The battery of a quadcopter rides on this deck, on a 2 mm self-adhesive rubber pad that keeps it off the screws' button heads, which stand 1.65 mm high. Give positions from the frame's centre, x forward.

Eight 5 mm posts carry the deck, with M3 screws from above at (66.5, ±16.5), (±31.5, ±16) and (−91.5, ±15). Two upright camera plates, 2 mm thick, stand below it at y = ±12.5. Their tabs enter the deck at x = 43.5, 5 mm long, and at x = 59.5, 7.5 mm long. The front tabs locate the plates; the deck's screws pinch them.

The battery weighs up to 900 g and presses down with 45 N in a hard turn, anywhere between x = 33 and x = −77. A 12 mm strap must be able to hold it. Its plug, 16 x 8 mm, has to pass down into the body near its front end, before the battery is strapped down. Weight counts, as this is the highest part of the frame. Outdoor use; 1,000 a year.

I rout the deck from 2 mm phenolic laminate. It is light and doesn't rust.

It is 35 mm wide, with ears to 39 mm at the posts. Without the ears, even the middle posts' 3.2 mm holes would break through the edge.

Under the battery, the weakest place is between the middle and tail posts, where two windows leave 20 mm of width. With all 45 N at the middle of that 60 mm span, stress is 675 / 13.3 = 51 MPa, which the laminate bears.

A 19 x 11 mm window from x = 22.5 to 41.5 lets the plug through. Two slots, 13.5 x 5.5 mm, take the strap.

The tab slots are 0.1 mm wider than the tabs. The front ones also have only 0.1 mm of end play, and the rear ones 0.3 mm, so the front tabs alone locate. Their corners are relieved with small round cuts.

CAD program (CadQuery, mm):

```python
"""Top plate."""

import cadquery as cq

TOP_T = 2
M3_CLEAR = 3.2
LEAD_IN = 0.3
NOSE_POST = (66.5, 16.5)
MID_POST = (31.5, 16)
TAIL_POST = (-91.5, 15)
NOSE_X, TAIL_X = 71.5, -96
EAR_HALF = 19.5
BODY_HALF, DECK_HALF = 17, 17.5
CORNER_R = 1.2
CAMERA_SPACE = 23
CAMERA_PLATE_T = 2
TABS = ((43.5, 5), (59.5, 7.5))  # place and length
TAB_PLAY = 0.1
TAB_END_PLAYS = (0.3, TAB_PLAY)  # the front tabs alone locate the plates fore and aft
RELIEF_D, RELIEF_INSET = 1.5, (0.65, 0.3)  # dog-bones take a slot's corners out and leave a flat at each end
SIDES = (1, -1)
QUARTERS = ((1, 1), (-1, 1), (-1, -1), (1, -1))
CAMERA_PLATE_Y = (CAMERA_SPACE + CAMERA_PLATE_T) / 2


def both_sides(*places):
    return [(x, side * y) for x, y in places for side in SIDES]


def all_quarters(*places):
    return [(i * x, j * y) for i, j in QUARTERS for x, y in places]


def mirrored_right(corners):
    return [(x, -y, r) for x, y, r in reversed(corners) if y]


def shape(corners):
    """The plate-thick body inside an outline."""
    body = cq.Workplane("XY").polyline([(x, y) for x, y, _ in corners]).close().extrude(TOP_T)
    for x, y, r in corners:
        body = body.edges(cq.selectors.NearestToPointSelector((x, y, TOP_T / 2))).fillet(r)
    return body


def symmetric(left):
    """The body whose left half has this outline."""
    return shape(left + mirrored_right(left))


def pair(left):
    """A window left of the centre line and its twin on the right."""
    return [shape(left), shape(mirrored_right(left))]


MID_POSTS = all_quarters(MID_POST)
END_POSTS = both_sides(NOSE_POST, TAIL_POST)
POSTS = MID_POSTS + END_POSTS
TAB_SLOTS = [(x, side * CAMERA_PLATE_Y, length + play, CAMERA_PLATE_T + TAB_PLAY) for (x, length), play in zip(TABS, TAB_END_PLAYS) for side in SIDES]
TOP_EDGE = [
    (66, 10, 1.5), (NOSE_X, 13, 1.5), (NOSE_X, 17, 1.5), (69, EAR_HALF, 1.5), (57.5, EAR_HALF, 1.5), (55, BODY_HALF, 1.5),
    (41, BODY_HALF, 1.5), (38.5, EAR_HALF, 1.5), (26.5, EAR_HALF, 1.5), (24.5, DECK_HALF, 1.5),
    (-24.5, DECK_HALF, 1.5), (-26.5, EAR_HALF, 1.5), (-36.5, EAR_HALF, 1.5), (-38.5, DECK_HALF, 1.5),
    (-76.5, DECK_HALF, 1.5), (-79, EAR_HALF, 1.5), (-93.5, EAR_HALF, 2), (TAIL_X, 17, 2), (TAIL_X, 11, 2), (-87.5, 5, 2),
]
NOSE_WINDOW = [(60, 3.5, 1.5), (55, 8.5, CORNER_R), (46.5, 0, CORNER_R)]
LEAD_HALF, LEAD_REAR_X = 5.5, 22.5
LEAD_WINDOW = [(41.5, LEAD_HALF, 2), (LEAD_REAR_X, LEAD_HALF, 2)]
STRAP_SLOT = [(15.5, 4.5, CORNER_R), (15.5, 10, CORNER_R), (2, 10, CORNER_R), (2, 4.5, CORNER_R)]
TAIL_WINDOW = [(-53.5, 2, CORNER_R), (-53.5, 9.5, CORNER_R), (-67, 9.5, CORNER_R), (-67, 2, CORNER_R)]


def cut_tab_slots(plate):
    """Cut the four dog-boned slots that take the camera plates' tabs."""
    for x, y, length, width in TAB_SLOTS:
        plate = plate.cut(cq.Workplane("XY", origin=(x, y, 0)).rect(length, width).extrude(TOP_T))
        for side in SIDES:
            relief_y = y + side * (width / 2 - RELIEF_INSET[1])
            reliefs = (
                cq.Workplane("XY", origin=(x, relief_y, 0))
                .rarray(length - 2 * RELIEF_INSET[0], 1, 2, 1)
                .circle(RELIEF_D / 2)
                .extrude(TOP_T)
            )
            plate = plate.cut(reliefs)
    return plate


plate = symmetric(TOP_EDGE)
for window in [symmetric(NOSE_WINDOW), symmetric(LEAD_WINDOW), *pair(STRAP_SLOT), *pair(TAIL_WINDOW)]:
    plate = plate.cut(window)
plate = cut_tab_slots(plate)
plate = (
    plate.faces(">Z")
    .workplane(origin=(0, 0, TOP_T))
    .pushPoints(POSTS)
    .cskHole(M3_CLEAR, M3_CLEAR + 2 * LEAD_IN, 90)
)

result = plate
```
